The part swings a fibre holder ±4.2° about the fibre's own axis. Datum: the fibre's end; x along the fibre toward the stage, z up. Angles are measured from straight down.

- Two curved rails round the x axis, 6 mm thick, seated at x 103, with backs at R61 and R99. Each has M3 screws at ±7°, at R63.5 and R96.5. The outer one needs preload.
- The fixed base begins at x 109 (x 109.5 inside R67 and outside R93), with a ridge to x 103 between the rails; its upper edge is at z −60. At y −24 to −16 its micrometer lug, x 101 to 118, stands over the part from z −52 up.
- A micrometer pushes toward +y on a Ø5 steel ball centred at (109, −2.5, −44), with up to 13 N.
- A return spring hooks on a Ø2.5 pin at y 2.75, z −79.
- The holder's bracket bolts to the plane x 92: M4 at y 0, z −68 and −88; 3 mm dowels at y −8 and 20, z −78.
- A brake strip lies outside at R103.1; its M3 screw is at x 99.5, straight down.
- Holder and tool: 0.4 N m.
- 60 a year.

Rail seats, dowels and ball seat all refer to one axis, so they are milled in one piece of 6061-T6 aluminium. It is anodised with the fitted holes masked.

The body is 48 mm wide and runs from x 92 to 108.5, which leaves 1 mm to the base. A curved channel, R61 to R99.3, seats the rails. The 0.3 mm behind the outer rail is taken up by two M3 set screws at ±7°. The outer wall ends at R103 and is 3.7 mm thick, seven turns of thread for those screws. The brake strip stands 0.1 mm outside this wall.

The ball stands above the base's edge, so an ear rises to z −39 and reaches over the base to x 113.5. It is 10 mm thick in the direction of the push. At its root, 11 mm below the ball, 13 N gives well under 1 MPa.

Rail screws go in from the front face through counterbores, so the rails can be fitted before the bracket covers them.

The part in OpenSCAD (millimetres):

```openscad
// Roll table R.

$fn = 96;
ARC_FN = 720;  // for the large radii about the roll axis
eps = 0.01;

POINT = 1 / tan(59);  // height of a drill's point over its radius
TIGHT = 0.03;  // holes for pressed balls and dowels are reamed so much under size
DOWEL_D = 3;
DOWEL_HOLE = 6;
PIN_D = 2.5;
M3_PITCH = 0.5;
M3_CLEAR = 3.4;
M3_COUNTERBORE = 6;
RAIL_W = 5.5;
RAIL_H = 6;
RAIL_GAP = 1;
RAIL_HOLE = 2.5;
RAIL_SCREW_SEAT = 2;
RAIL_BACK = RAIL_GAP / 2 + RAIL_W;  // from the rollers to a rail's back
PRELOAD_GAP = 0.3;  // behind the rail that is set
RELIEF = 0.5;  // between a rail or skirt and what passes it
ROLL_SPRING_L = 25.5;
ARC_LOCK_Z = 9.5;

BALL_D = 5;
BALL_PROUD = 1.7;

// The roll axis is the x axis; the rails sit against the plane x = seat
seat = 109;
radius = 80;
row = 13;
screws = 7;  // degrees to either side
wall = 103;
half = 24;
table = 11;
tip = [44, 5];  // the ball's tip, below the axis and towards -y
spring_x = 79;
mouth = 24;

ROLL_BOTTOM = -105;
ROLL_TABLE_TOP = -55;
ROLL_EAR_T = 10;
ROLL_EAR_R = 3.5;
ROLL_FRONT = seat - RAIL_H - table;
GUSSET_SCREWS_Z = [-68, -88];
GUSSET_DOWELS = [[-8, -78], [20, -78]];

top = ROLL_TABLE_TOP;
ear = BALL_PROUD - tip[1];
ear_top = 5 - tip[0];
inner_back = radius - row - RAIL_BACK;
outer_back = radius + row + RAIL_BACK;

// Extrudes a profile drawn in y, z along x.
module prism_x(start, end) {
    translate([start, 0, 0])
        rotate([90, 0, 90])
            linear_extrude(end - start)
                children();
}

module ring(outer, inner) {
    difference() {
        circle(outer, $fn = ARC_FN);
        circle(inner, $fn = ARC_FN);
    }
}

// A hole along +z from the origin. A blind one ends in the drill's point.
module drilled(d, depth, blind = false) {
    if (blind)
        rotate_extrude()
            polygon([[0, -eps], [d / 2, -eps], [d / 2, depth], [0, depth + d / 2 * POINT]]);
    else
        translate([0, 0, -eps])
            cylinder(d = d, h = depth + eps);
}

// Places a hole in the table's front, at y and z, going along +x.
module from_front(y, z) {
    translate([ROLL_FRONT, y, z])
        rotate([0, 90, 0])
            children();
}

module table_profile() {
    intersection() {
        offset(r = -ROLL_EAR_R)
            offset(delta = ROLL_EAR_R)
                polygon([
                    [-half, ROLL_BOTTOM], [half, ROLL_BOTTOM], [half, top],
                    [ear + ROLL_EAR_T, top], [ear + ROLL_EAR_T, ear_top],
                    [ear, ear_top], [ear, top], [-half, top]
                ]);
        circle(wall, $fn = ARC_FN);
    }
}

// The underside of the table: a seat and a wall for each of its rails.
module arc_channel() {
    prism_x(seat - RAIL_H, seat + eps)
        ring(outer_back + PRELOAD_GAP, inner_back);
    prism_x(seat - RAIL_H - RELIEF, seat + eps)
        ring(radius + row, radius - row);
}

// For the rails, the spring's pin, the preload screws and the lock screw.
module arc_table_holes() {
    for (r = [inner_back + RAIL_HOLE, outer_back - RAIL_HOLE], angle = [-screws, screws])
        rotate([angle, 0, 0])
            from_front(0, -r) {
                drilled(M3_COUNTERBORE, table - RAIL_SCREW_SEAT);
                drilled(M3_CLEAR, table + eps);
            }

    from_front(ROLL_SPRING_L - mouth + PIN_D / 2, -spring_x)
        drilled(PIN_D, table + eps);

    for (angle = [-screws, screws])
        rotate([angle, 0, 0])
            translate([seat - RAIL_H / 2, 0, -wall - 0.1])
                drilled(3, wall - outer_back);

    // blind threads, with the tap drill going three pitches deeper
    translate([seat - ARC_LOCK_Z, 0, -wall - 0.1]) {
        drilled(3, 8.5);
        drilled(3 - M3_PITCH, 8.5 + 3 * M3_PITCH, blind = true);
    }
}

module ball_seat() {
    depth = BALL_D / 2 - BALL_PROUD + BALL_D / 2 * (sqrt(1 + POINT * POINT) - POINT);
    translate([seat, ear, -tip[0]])
        rotate([-90, 0, 0])
            drilled(BALL_D - TIGHT, depth, blind = true);
}

difference() {
    union() {
        prism_x(ROLL_FRONT, seat - RELIEF)
            table_profile();
        // reaches over the base to the spindle
        translate([seat - RELIEF - 1, ear, top + 4])
            cube([RELIEF + 4.5 + 1, ROLL_EAR_T, ear_top - top - 4]);
    }
    arc_channel();
    for (z = GUSSET_SCREWS_Z)
        from_front(0, z)
            drilled(4, table + eps);
    for (p = GUSSET_DOWELS)
        from_front(p[0], p[1])
            drilled(DOWEL_D - TIGHT, DOWEL_HOLE, blind = true);
    arc_table_holes();
    ball_seat();
}
```
